This member closes the front of a cargo robot's welded chassis and carries the bumper, a scanner bracket and a cover plate. Datum: its centre; x to the rear, y across, z up.

- Two 40 mm square chassis rails end against it at x = 20, centred on y = ±125, z = 0.
- Two 30 mm square bumper arms are welded on at x = -20, centred on y = ±125, z = -4.
- The scanner bracket lies on the front face, x = -20, with M5 screws at y = ±44, z = 11.
- The cover plate lies against the underside, z = -20, with M5 screws at y = ±90, x = 0.
- Driving into an obstacle can put 1,000 N on one arm.
- Outdoors, in rain; both ends must be closable.
- 30 a year.

The rails and the bumper arms meet this member almost opposite each other. A push on the bumper therefore passes straight through to the rails, with almost no span to bend. A 40 mm square tube with 1.5 mm walls fills the 40 mm between the two faces and matches the rails in height.

It is S235, sawn to 290 mm so that its ends lie flush with the rails' outer faces, then drilled, welded in and powder-coated with the frame. The ends stay open for push-in plugs.

A 1.5 mm wall holds less than two turns of an M5 thread, and a loose nut would be hard to hold inside. The four screw points are therefore 7 mm holes for rivet nuts, countersunk to 8 mm so that the nuts' heads lie flush and the bracket and plate sit flat. Two are in the front face and two in the underside, at different y, so the nuts don't meet inside.

The part in CadQuery (millimetres):

```python
"""Front tube, drawn where it sits in the robot: its centre, the brief's datum, is at x = -540, y = 0, z = 290."""

import cadquery as cq

DOWN = (0, 0, -1)
FRONT = (-1, 0, 0)
SIDES = (-1, 1)
RIVET_NUT = (7, 8, 12)  # M5 flush rivet nut: hole, head and length
RAIL = 40
RAIL_WALL = 1.5
TUBE_R = 3
RAIL_Y, RAIL_Z, RAIL_X = 125, 290, (-520, 520)
CHASSIS_Y = RAIL_Y + RAIL / 2
CHASSIS_FRONT = RAIL_X[0] - RAIL

FRONT_PLATE_SCREWS = [(0, s * 90) for s in SIDES]
SCANNER_MOUNT = [(s * 44, 0) for s in SIDES]


def tube(size, wall, length):
    bore = size - 2 * wall
    inside = cq.Workplane("XY").box(bore, length, bore).edges("|Y").fillet(TUBE_R - wall)
    return cq.Workplane("XY").box(size, length, size).edges("|Y").fillet(TUBE_R).cut(inside)


def rivet_holes(part, plane, points, wall):
    return (
        part.copyWorkplane(cq.Workplane(plane))
        .pushPoints(points)
        .cskHole(RIVET_NUT[0], RIVET_NUT[1], 90, depth=wall)
    )


def make_front_tube():
    centre_x = CHASSIS_FRONT + RAIL / 2
    underside = cq.Plane(origin=(centre_x, 0, RAIL_Z - RAIL / 2), xDir=(1, 0, 0), normal=DOWN)
    front = cq.Plane(origin=(CHASSIS_FRONT, 0, RAIL_Z + 11), xDir=(0, 1, 0), normal=FRONT)

    part = tube(RAIL, RAIL_WALL, 2 * CHASSIS_Y).translate((centre_x, 0, RAIL_Z))
    part = rivet_holes(part, underside, FRONT_PLATE_SCREWS, RAIL_WALL)
    return rivet_holes(part, front, SCANNER_MOUNT, RAIL_WALL)


result = make_front_tube()
```
